The right wing of a foam aeroplane plugs into this socket in the pod's side. Stations run aft from the nose, x out from the centre line, heights from the belly.

The pod's side lies at x 41.5 at station 140, 40.5 at 185, 36 at 237. That is near height 28; above it the side leans in by 3°, while the wing's root face is upright. The socket may fill stations 155 to 255, heights 23.5 to 50.

From the wing come:
- a 4 mm rod, station 186, height 35.3, through to the cabin
- two 4 mm pegs, stations 169 and 244, same height, 8 deep
- a latch 8 wide and 1.2 thick, station 233.5, underside about 35.2 high; its 1 mm barb on top hooks at x 23.3 and its nose ends at 19.3. A finger presses the nose down; limit that stroke.

A 33 × 13 mm connector board, centred at station 209, height 35.6, seats at x 30.2 on two 2 mm tapping screws 27 apart, driven from outside.

Loads: 18 N lift at the rod, 0.3 N m twist. 20,000 a year.

Foam cannot hold a 4 mm peg, so this piece gathers the wing's loads and spreads them. It is a shallow tray in PC-ABS: a 1.2 mm plate that follows the pod's side, with a rim standing 7.5 mm into the foam. The plate is upright, as the wing's root is, so its top edge stands about 1 mm proud of the leaning foam. Injection moulding forms all the seats in one piece.

The rod passes through a 4.2 mm bore in a boss that runs in to x 32. The peg holes are 4.15 mm. The pegs are 75 mm apart, so 0.3 N m of twist puts only 4 N on each.

The connector board drops into a well that opens outward, so with the wing off a driver reaches both screws. They bite into 4.4 mm bosses, carried by brackets from the plate.

A sleeve reaches in to x 23.5, and the latch's barb hooks behind its roof. The sleeve's floor runs on to the latch's nose and stops it after about 1.8 mm, so a hard press cannot overbend the latch.

The model, in build123d:

```python
"""Right root socket. x runs out from the centre line, y forward from the nose, so a station is minus y, and z up from the belly.

SPAR_Z, PLUG_Z and LATCH_Z count from the wing's underside, which lies at WING_Z.
"""

from bisect import bisect
from functools import cache
from math import radians, tan
from build123d import *

WALL = 1.2  # injection mouldings
DRAFT = 1
POD_LENGTH = 341
POD_ROWS = [  # station, half width, top, bottom, how round
    (0, 31.5, 39, 6, 0), (15, 33.5, 45.5, 4.5, 0), (30, 35, 51, 3, 0), (58, 37.5, 59.5, 1.5, 0),
    (100, 40.5, 68.5, 0, 0), (140, 41.5, 74, 0, 0), (185, 40.5, 76, 0.5, 0), (237, 36, 72, 3.5, 0),
    (278, 30.5, 64, 9, 0.1), (309, 24.5, 55, 14.5, 0.35), (328, 18, 48.5, 18.5, 0.7), (POD_LENGTH, 12, 43.5, 21, 1),
]
CABIN_HALF = 27
PCB = 1.2
WING_Z = 28
SPAR_AT = 186
SPAR_Z = 7.3
SPAR_D = 4
ROOT_PLATE = 1.2
ROOT_PEGS = (169, 244)
PEG_D = 4
PLUG_AT, PLUG_Z, PLUG_X = 209, 7.6, 42.6  # station, height, and face of the wing's plug board
HEADER = 2.5
SOCKET = 8.5
PLUG_BOARD, PLUG_HOLES = (33, 13), 27
LATCH_AT = 233.5
LATCH_WIDTH = 8
LATCH_Z = 7
LATCH_THICK = 1.2
LATCH_X = 23.5
LATCH_NOSE, LATCH_STROKE = 4, 1.8  # a finger in the cabin presses the nose down, as far as its stop
SOCKET_FRAME, SOCKET_DEPTH = [(163, 24), (249, 24), (249, 41.5), (228, 46.5), (163, 46.5)], 7.5
CUT, KEEP = Mode.SUBTRACT, Mode.INTERSECT


def sketch(points, radius=0):
    """A flat face through the points; a third number is that corner's own radius."""
    with BuildSketch() as face:
        Polygon(*[p[:2] for p in points], align=None)
        for p in points:
            if r := (p[2] if len(p) > 2 else radius):
                fillet(face.vertices().sort_by_distance((p[0], p[1], 0))[0], r)
    return face.face()


def side(points, radius=0):
    """From the side: station and height."""
    return sketch([(-p[0], *p[1:]) for p in points], radius)


def oblong(u0, u1, v0, v1):
    return [(u0, v0), (u1, v0), (u1, v1), (u0, v1)]


def disc(d, u=0, v=0):
    return Face(Wire.make_circle(d / 2)).moved(Location((u, v)))


def pad(face, start, end, plane=Plane.XY, draft=0, mode=Mode.ADD):
    """Extrudes a sketch between two offsets of a plane; draft narrows it toward the end."""
    if not draft:
        return extrude(plane.offset(start) * face, abs(end - start), dir=plane.z_dir * (end - start), mode=mode)
    rim = face.outer_wire()
    far = rim.offset_2d(-abs(end - start) * tan(radians(draft)), kind=Kind.INTERSECTION)
    return loft([plane.offset(start) * face, plane.offset(end) * Face(far)], ruled=True, mode=mode)


def pocket(face, start, end, plane=Plane.XY, draft=0):
    return pad(face, start, end, plane, draft, CUT)


def prism(face, start, end, plane=Plane.XY, draft=0):
    """The same as a free solid, to shape another with."""
    return pad(face, start, end, plane, draft, Mode.PRIVATE).solid()


def grown(face, by):
    return Face(face.outer_wire().offset_2d(by, kind=Kind.INTERSECTION))


def closed(*edges):
    """The edges, with straight lines across the gaps between them."""
    gaps = [(a @ 1, b @ 0) for a, b in zip(edges, edges[1:] + edges[:1])]
    return Wire([e for edge, (p, q) in zip(edges, gaps) for e in ([edge, Edge.make_line(p, q)] if (p - q).length > 1e-6 else [edge])])


def row_at(rows, at):
    """The sizes between two rows, on a smooth curve through all."""
    k = min(max(bisect([r[0] for r in rows], at) - 1, 0), len(rows) - 2)
    before, a, b, after = rows[max(k - 1, 0)], rows[k], rows[k + 1], rows[min(k + 2, len(rows) - 1)]
    h = b[0] - a[0]
    t = (at - a[0]) / h
    return [(1 + 2 * t) * (1 - t) ** 2 * a[i] + t * t * (3 - 2 * t) * b[i]
            + h * t * (1 - t) * ((1 - t) * (b[i] - before[i]) / (b[0] - before[0]) - t * (after[i] - a[i]) / (after[0] - a[0]))
            for i in range(1, len(a))]


def steps(start, end, count):
    return [start + (end - start) * k / count for k in range(count + 1)]


def flank_x(station):
    return row_at(POD_ROWS, station)[0]


@cache
def flank(gap):
    """All that lies inboard of the pod's right side and this gap."""
    line = Edge.make_spline([Vector(flank_x(s) + gap, -s, -20) for s in steps(110, 320, 7)])
    return Solid.extrude(Face(closed(line, Edge.make_line((0, -320, -20), (0, -110, -20)))), (0, 0, 100))


LATCH_HOOK = LATCH_X - 0.2


def latch_rise(x):
    """The latch leans a little, for its draft."""
    return LATCH_Z + (36 - x) * tan(radians(DRAFT))


SOCKET_SEAT_X = PLUG_X - HEADER - 0.2 - SOCKET - PCB


def board_well():
    """The socket board goes in from outside, so a driver reaches its screws with the wing off."""
    half, high, z = PLUG_BOARD[0] / 2 + 0.2, PLUG_BOARD[1] / 2 + 0.2, WING_Z + PLUG_Z
    return prism(side(oblong(PLUG_AT - half, PLUG_AT + half, z - high, z + high), 1), SOCKET_SEAT_X, 45, Plane.YZ, -DRAFT)


@cache
def make_right_socket():
    """The pod's side of the wing joint."""
    spar, plug = WING_Z + SPAR_Z, WING_Z + PLUG_Z
    with BuildPart() as socket:
        frame = side(SOCKET_FRAME, 3)
        pad(frame, CABIN_HALF, 43, Plane.YZ, 0.6)
        add(flank(0), mode=KEEP)
        add(flank(-SOCKET_DEPTH), mode=CUT)
        add(prism(grown(frame, -WALL), CABIN_HALF - 1, 43, Plane.YZ, 0.6) & flank(-ROOT_PLATE), mode=CUT)
        inboard = lambda station: flank_x(station) - ROOT_PLATE / 2
        pad(disc(7.4, -SPAR_AT, spar), inboard(SPAR_AT), 32, Plane.YZ, DRAFT)
        pocket(disc(SPAR_D + 0.2, -SPAR_AT, spar), 25, 45, Plane.YZ)
        for station in ROOT_PEGS:
            pocket(disc(PEG_D + 0.15, -station, spar), 30, 45, Plane.YZ)
        for way in (1, -1):  # brackets and bosses for the board
            hole, end = PLUG_AT + way * PLUG_HOLES / 2, PLUG_AT + way * (PLUG_BOARD[0] / 2 + 1.6)
            pad(side(oblong(hole - way * 2.7, end, plug - 4, plug + 4)), inboard(end), SOCKET_SEAT_X - WALL, Plane.YZ, DRAFT)
            pad(disc(4.4, -hole, plug), SOCKET_SEAT_X, SOCKET_SEAT_X - 6.4, Plane.YZ, DRAFT)
            pocket(disc(1.65, -hole, plug), SOCKET_SEAT_X, SOCKET_SEAT_X - 5.5, Plane.YZ, 0.5)
        add(board_well(), mode=CUT)
        # The latch hooks behind this sleeve's roof; its floor runs on as the latch's stop.
        tip, half = LATCH_HOOK - LATCH_NOSE, LATCH_WIDTH / 2 + 0.25
        roof, floor = WING_Z + latch_rise(LATCH_X) + LATCH_THICK - 0.05, WING_Z + latch_rise(tip) - LATCH_STROKE + 0.2
        pad(side(oblong(LATCH_AT - half - 1.6, LATCH_AT + half + 1.6, floor - 1.8, roof + 1.4)), inboard(LATCH_AT), tip, Plane.YZ, 0.6)
        pocket(side(oblong(LATCH_AT - half, LATCH_AT + half, floor, roof)), 38, tip - 1, Plane.YZ, -0.6)
        pocket(sketch([(LATCH_X, roof + 3), (LATCH_X, floor + 2), (tip - 1, floor + 1.8), (tip - 1, roof + 3)]), LATCH_AT - half - 1.7, LATCH_AT + half + 1.7, Plane.XZ)
    return socket.part


result = make_right_socket()
```
